This upright links a gimbal's dome to its phone clamp. Measure from the foot's underside on the swivel axis, y to the rear. A 1/4-20 insert, 8.4 × 4.8 mm, goes in from below on the axis, where a lock wheel 27.8 across, with a top face of 24.8, jams against the foot. The clamp's knuckle hinges on an M3 screw across the arm at y 8.7, 88.6 up. Its two ears have inner faces 11.06 apart and reach at most 9.5 sideways; each has an eye of 3 mm radius and a buttress at 42 degrees down to the knuckle's back at y 7.65, ending 6.2 below the axis. The right ear (+x) has a 4 mm hole right through, for the screw's insert, and the left one a 3.2 mm hole; a lead-in takes the rearmost 0.8 mm off each eye's inner face. It swings from hanging down in front to flipped over, 180 degrees. The ears squeeze the arm with 210 N; hands bend its foot with 1.2 N m. A second insert, 8.4 × 6, opens to the rear 78.1 up, for accessories. Used indoors; 100,000 a year.

The hanging knuckle ends at y 7.65, so the arm's front lies at 7.9 and its back at 14.5. It is 19.6 wide, and a round head 27.6 across carries the accessory insert. At its top a barrel 11 wide and 6 across fits between the ears. At the right ear, with its wider hole, the 210 N press on π × (3² − 2²) = 15.7 mm² less 2.2 for the lead-in, so 13.5 mm²: about 16 MPa, lasting and with rubbing: hence PC-ABS and not plain ABS. Notches beside the barrel follow the ears with 0.25 to spare, and flats take them when the clamp is flipped over.

The arm is moulded front to back, with one slide for the foot and one for each side. A trough in front and grooves behind thin it, but leave both edges 6.6 deep; alone they would see 1200/(2 × 2.1 × 6.6²/6) = 39 MPa, which PC-ABS bears. Gussets lead into the 23.4 mm foot, which is cored round its insert. The head also has a pocket behind, a slot in its rim and a small pit below it on each side.

The part in CadQuery (millimetres):

```python
"""Arm."""

import math
import cadquery as cq

DRAFT = 1
RIB_DRAFT = 0.6
INSERT_D = 8.4  # heat-set insert for a 1/4-20 thread
FOOT_R, FOOT_T, ARM_HALF, ARM_FRONT, ARM_BACK, ARM_HOLLOW_R = 11.7, 6.1, 9.8, 7.9, 14.5, 11
HEAD_Z, HEAD_R, HEAD_SLOT_Y, HEAD_SLOT_W, HEAD_SLOT_Z = 78.1, 13.8, 10.6, 2.3, 82.4
PIT_Y, PIT_Z, PIT_D = 9.7, 62.2, 1.4
HEAD_CORE_SWEEP = 226  # the pocket in the head's back ends a wall short of the ears' notches
HINGE_Y = 8.7
HINGE_Z = 88.6
EYE_R = 3
BARREL_HALF = 5.5
EAR_NECK = 1.6
EAR_LEAN = 42
EAR_FOOT = 6.2
HINGE_BORE = 3.2
CLAMP_Y = -6.3
CLAMP_T = 8.6
KNUCKLE_Y = CLAMP_Y + CLAMP_T + 0.05
KNUCKLE_T = 5.3


def slope(degrees):
    return math.tan(math.radians(degrees))


def polar(radius, bearing):
    return radius * math.sin(math.radians(bearing)), -radius * math.cos(math.radians(bearing))


def outline(points):
    """A sketch through corners (u, v) or (u, v, corner radius)."""
    corners = [p[:2] for p in points]
    sketch = cq.Sketch().polygon(corners + corners[:1])
    for u, v, radius in (p for p in points if len(p) == 3):
        sketch = sketch.reset().vertices(cq.selectors.NearestToPointSelector((u, v, 0))).fillet(radius)
    return sketch.reset()


def oblong(u0, u1, v0, v1, radius=0):
    return outline([(u, v, radius) if radius else (u, v) for u, v in ((u0, v0), (u1, v0), (u1, v1), (u0, v1))])


def turned(points):
    """Revolves corners (radius, z) about z."""
    return cq.Workplane("XZ").placeSketch(outline(points)).revolve(360, (0, 0, 0), (0, 1, 0))


def ear_outline(play):
    """The notch of a knuckle's ear seen from the side, about the pitch axis; a buttress runs from its eye down to the knuckle's back."""
    front, back, foot = KNUCKLE_Y - HINGE_Y - play, KNUCKLE_Y + KNUCKLE_T - HINGE_Y, -EAR_FOOT - play
    radius = EYE_R + play
    touch = polar(radius, 90 - EAR_LEAN)
    root = touch[1] - (touch[0] - back) / slope(EAR_LEAN)
    return (
        cq.Workplane("YZ", origin=(BARREL_HALF, HINGE_Y, HINGE_Z))
        .moveTo(front, foot)
        .lineTo(back, foot)
        .lineTo(back, root)
        .lineTo(*touch)
        .threePointArc((0, radius), (-math.sqrt(radius**2 - EAR_NECK**2), -EAR_NECK))
        .lineTo(front, -EAR_NECK)
        .close()
    )


def head_relief(reach=10):
    """What one side core takes from the head: the ear's notch, the slot in the rim, half the hinge bore and the pit below the head."""
    side = cq.Workplane("YZ", origin=(BARREL_HALF, 0, 0))
    slot = (
        side.placeSketch(oblong(HEAD_SLOT_Y, HEAD_SLOT_Y + HEAD_SLOT_W, HEAD_SLOT_Z, HEAD_Z + HEAD_R + 2, 1.1))
        .extrude(reach)
        .cut(cq.Workplane("XZ", origin=(0, ARM_FRONT, HEAD_Z)).circle(HEAD_R - 1.6).extrude(-10))
    )
    # The ear lies on this flat when the clamp is flipped over
    flat = (
        cq.Workplane("YZ", origin=(BARREL_HALF, 0, 0))
        .placeSketch(oblong(HINGE_Y, ARM_BACK + 1, HINGE_Z + EAR_NECK - 0.1, HINGE_Z + EYE_R))
        .extrude(reach)
    )
    bore = cq.Workplane("YZ", origin=(0, HINGE_Y, HINGE_Z)).circle(HINGE_BORE / 2).extrude(BARREL_HALF + 1)
    pit = cq.Workplane("YZ", origin=(ARM_HALF - 0.5, PIT_Y, PIT_Z)).circle(PIT_D / 2).extrude(reach)
    return ear_outline(0.25).extrude(reach).union(flat).union(slot).union(bore).union(pit)


def arm_hollow():
    """The trough in the arm's front, above the foot."""
    return turned(
        [(0, FOOT_T - 1), (ARM_HOLLOW_R, FOOT_T - 1), (ARM_HOLLOW_R, HEAD_Z - HEAD_R - 4), (ARM_FRONT - 1, HEAD_Z - HEAD_R), (0, HEAD_Z - HEAD_R)]
    ).intersect(above_foot())


def above_foot():
    """All that lies over the foot's top, which falls a little toward the front."""
    fall = 30 * slope(RIB_DRAFT)
    return (
        cq.Workplane("YZ")
        .polyline([(-30, FOOT_T - fall), (30, FOOT_T + fall), (30, 130), (-30, 130)])
        .close()
        .extrude(40, both=True)
    )


depth = ARM_BACK - ARM_FRONT
face = (
    cq.Sketch()
    .push([(0, HEAD_Z)])
    .circle(HEAD_R)
    .reset()
    .push([(0, (HEAD_Z - 5) / 2)])
    .rect(2 * ARM_HALF, HEAD_Z + 5)
    .reset()
    .clean()
    .vertices(cq.selectors.BoxSelector((-ARM_HALF - 1, HEAD_Z - HEAD_R, -1), (ARM_HALF + 1, HEAD_Z - 1, 1)))
    .fillet(8)
    .reset()
)
bar = (
    cq.Workplane(cq.Plane(origin=(0, ARM_FRONT, 0), xDir=(-1, 0, 0), normal=(0, 1, 0)))
    .placeSketch(face)
    .extrude(depth, taper=DRAFT)
    .faces(">Y")
    .edges("not <Z")
    .fillet(1.2)
)
# Gussets into the foot, and the rounded heel
gussets = (
    cq.Workplane("YZ")
    .placeSketch(outline([(ARM_FRONT - 3, FOOT_T - 1), (ARM_FRONT + 1, FOOT_T - 1), (ARM_FRONT + 1, FOOT_T + 3), (ARM_FRONT, FOOT_T + 3), (ARM_FRONT, FOOT_T + 0.05, 2.6), (ARM_FRONT - 3, FOOT_T)]))
    .extrude(ARM_HALF - 0.1, both=True)
)
heel = (
    cq.Workplane("YZ")
    .placeSketch(outline([(0, 0.8), (ARM_BACK + 0.02, 1, 4.5), (ARM_BACK + 0.02, 130), (0, 130)]))
    .extrude(20, both=True)
)
bar = bar.union(gussets).intersect(heel).cut(arm_hollow())

plan = (
    cq.Sketch()
    .circle(FOOT_R)
    .push([(0, (ARM_BACK - 4.4) / 2)])
    .rect(2 * (ARM_HALF - 0.1), ARM_BACK - 4.4)
    .reset()
    .clean()
    .vertices(cq.selectors.BoxSelector((-ARM_HALF, 5, -1), (ARM_HALF, ARM_FRONT, 1)))
    .fillet(8)
    .reset()
)
foot = (
    cq.Workplane("XY", origin=(0, 0, 0.9))
    .placeSketch(plan)
    .extrude(FOOT_T)
    .union(cq.Workplane("XY").circle(FOOT_R).extrude(0.9))
    .cut(above_foot())
)

barrel = cq.Workplane("YZ", origin=(-BARREL_HALF, HINGE_Y, HINGE_Z)).circle(EYE_R).extrude(2 * BARREL_HALF)
relief = head_relief()
arm = bar.union(foot).union(barrel).cut(relief).cut(relief.mirror("YZ"))

# Seats of the two inserts, and the coring of foot, bar and head
arm = arm.cut(cq.Workplane("XY").circle(INSERT_D / 2).extrude(FOOT_T - 1.1))
arm = arm.cut(turned([(6.6, 0), (9.6, 0), (9.5, FOOT_T - 2.2, 0.5), (6.7, FOOT_T - 2.2, 0.5)]))
# The bore of a press fit: a straight land above its floor, and draft from there to its mouth
land = 2.9
seat = (
    cq.Workplane("XY", origin=(0, 0, HEAD_Z))
    .polyline([
        (0, ARM_FRONT),
        (INSERT_D / 2, ARM_FRONT),
        (INSERT_D / 2, ARM_FRONT + land),
        (INSERT_D / 2 + (depth - land) * slope(1.5), ARM_BACK),
        (0, ARM_BACK),
    ])
    .close()
    .revolve(360, (0, 0, 0), (0, 1, 0))
)
arm = arm.cut(seat)
for x in (-5.8, 5.8):
    groove = (
        cq.Workplane("XZ", origin=(0, ARM_BACK, 0))
        .placeSketch(oblong(x - 1.4, x + 1.4, FOOT_T + 2, HEAD_Z - HEAD_R + 1, 1.2))
        .extrude(2, taper=3)
    )
    arm = arm.cut(groove)
trench = (
    cq.Workplane("XZ", origin=(0, ARM_BACK, 0))
    .placeSketch(oblong(-7.4, 7.4, HEAD_Z - HEAD_R - 1.6, HEAD_Z - HEAD_R + 1.7, 1.2))
    .extrude(4, taper=DRAFT)
)
arm = arm.cut(trench)
end = HEAD_CORE_SWEEP / 2
inner, outer = 8.6 - 3.6 / 2, 8.6 + 3.6 / 2
pocket = (
    cq.Workplane("XZ", origin=(0, ARM_BACK, HEAD_Z))
    .moveTo(*polar(outer, -end))
    .threePointArc((0, -outer), polar(outer, end))
    .tangentArcPoint(polar(inner, end), relative=False)
    .threePointArc((0, -inner), polar(inner, -end))
    .tangentArcPoint(polar(outer, -end), relative=False)
    .close()
    .extrude(depth - 2.4, taper=DRAFT)
)
arm = arm.cut(pocket)

result = arm
```
